A pedalling trainer's plastic side cover can be pushed in by a knee or a hand with 250 N. Behind it a belt pulley turns on a 6 mm steel plate; measured from the plate's face, the pulley's end screw reaches 23.75 and the cover's inner face lies at 30. This piece stands on the plate beside the belt and stops the cover first. An M5 x 16 screw comes through a 5.5 mm hole in the plate from the other side. The back of the moving belt passes 14.8 from the piece's axis. The place is dry and closed, and 600 are wanted each year.

The piece only has to be stiff, the right length and kind to the plastic. A length of 29.5 leaves 0.5 to the cover, so the two do not rattle or force each other. Pushed against it, the cover is still 5.75 clear of the pulley's screw at that spot.

I make it 16 in diameter. Its end face, less chamfers and bore, is about 148 mm², so 250 N presses on the cover with 1.7 MPa. The belt still passes 6.8 away. Round 6061 bar is faced to length, drilled and tapped M5 right through. It needs no coating in a dry housing, and with a thread at both ends it cannot be fitted the wrong way round. The screw reaches 10 into it, two diameters. Edges are chamfered 0.5.

CAD program (CadQuery, mm):

```python
"""Long prop."""

import cadquery as cq

EDGE = 0.5  # lead-in chamfer of turned pieces
COVER_X = 56
COVER_T = 3
LEG_DISH_DEPTH = 8
DISH_X = COVER_X - LEG_DISH_DEPTH - COVER_T - 0.5  # where a shorter prop ends, 0.5 short of a hollow in the cover; this one ends LEG_DISH_DEPTH further out, behind the flat
PROP_D = 16
PLATE_X = -23

result = (
    cq.Workplane("XY")
    .circle(PROP_D / 2)
    .circle(5 / 2)
    .extrude(DISH_X + LEG_DISH_DEPTH + PLATE_X)
    .faces("<Z or >Z")
    .edges()
    .chamfer(EDGE)
)
```
